Under a heated glass reactor, a hand knob screws a valve stem open and shut. This part is the knob's fixed thread. 150 a year.

Heights count upward from the lower end of the glass.
- Glass end: M22 × 1.5 outside, 14.4 mm bore, two opposite notches 5.4 mm wide and 3.5 mm deep, their edges at the bore rounded by 1.4 mm.
- A union nut presses the part up against the glass. Its inner width is 20.5 mm; its lip, with a 14.5 mm hole, lies from -7.5 to -5.
- Knob: M10 × 1 thread; shut, its shoulder must stop at -8, clear of the nut.
- Stem: its 13 mm collar must stop at +12 when open.
- Hand torque at either stop, taken as 1 N m, must not reach the nut.
- Warmth and solvent vapour; no metal against the glass.

The knob's torque has to go into the glass and not into the nut, which it would loosen. Two lugs, 5 mm wide and 3 mm high, therefore stand in the notches. At 1 N m each carries about 1000 / (2 × 8.6) = 58 N, or some 10 MPa on the straight part of its flank. Their roots are rounded by 1.6 mm.

The part is made of PEEK, which stays stiff when warm, holds a thread under load, where PTFE would creep, and withstands solvent vapour. PPSU would carry the same loads at the same sizes, but ketones such as acetone, and chlorinated solvents, crack it under stress, and the nut keeps the part clamped. The nut itself is planned in PPSU and is under load in the same vapour, so its designer is asked to make it of PEEK too, at the same sizes. The part is turned from rod and threaded M10 × 1 right through. The flange is first left 3 mm higher, and the mill then clears all but the lugs.

The flange is 19.8 mm across and 5 mm thick, and goes inside the nut. The 14 mm spigot runs from -8 to +12, so its two ends are the two stops. At the bottom it stands 0.5 mm out of the nut, and the knob never touches it.

The model, in build123d:

```python
"""Drain bonnet, of PEEK, as solvent vapour would crack PPSU. Takes the knob's torque at both stops and hands it to the glass by its lugs, so that none reaches the nut."""

from build123d import *

CUT = Mode.SUBTRACT
DRAIN_THREAD = 22
BONNET_D = 14
BONNET_Z = (-8, 12)
BONNET_FLANGE = (19.8, 5)
BONNET_LUG, LUG_FILLET = (5, 3), 1.6  # two lugs, wide and high, stand in notches of the glass
DRAIN_SCREW = (10, 1)


def outline(plane, points):
    """A closed sketch; a third number rounds that corner."""
    with BuildSketch() as sketch:
        Polygon(*[p[:2] for p in points], align=None)
        for p in points:
            if len(p) > 2:
                fillet(sketch.vertices().sort_by_distance((p[0], p[1], 0))[0], p[2])
    return plane * sketch.sketch


def revolved(points, mode=Mode.ADD):
    revolve(outline(Plane.XZ, points), Axis.Z, mode=mode)


def turned(*points):
    """Revolves a half section (radius, z); a third number chamfers that corner."""
    corners = []
    for before, p, after in zip(points[-1:] + points[:-1], points, points[1:] + points[:1]):
        here = Vector(*p[:2])
        corners += [tuple(here + (Vector(*q[:2]) - here).normalized() * p[2])[:2] for q in (before, after)] if len(p) > 2 else [p]
    revolved(corners)


def bonnet_key(play=0):
    """The section of the bonnet's spigot with its two lugs; with play, that of the notched glass."""
    with BuildSketch(mode=Mode.PRIVATE) as key:
        Circle(BONNET_D / 2 + play)
        Rectangle(2 * DRAIN_THREAD, BONNET_LUG[0] + 2 * play)
        fillet([v for v in key.vertices() if abs(v.X) < BONNET_D and abs(v.Y) > 1], LUG_FILLET - play)
    return key.sketch


def bonnet_blank():
    """As turned: its flange still has the lugs' height."""
    (end, top), (flange, thick), r, bore = BONNET_Z, BONNET_FLANGE, BONNET_D / 2, DRAIN_SCREW[0] / 2
    with BuildPart() as blank:
        turned((bore, end), (r, end, 0.3), (r, -thick), (flange / 2, -thick), (flange / 2, BONNET_LUG[1]), (r, BONNET_LUG[1]), (r, top, 0.5), (bore, top))
    return blank.part


with BuildPart() as bonnet:
    add(bonnet_blank())
    with BuildSketch() as waste:
        Circle(DRAIN_THREAD / 2)
        add(bonnet_key(), mode=CUT)
    extrude(waste.sketch, BONNET_LUG[1], mode=CUT)

result = bonnet.part
```
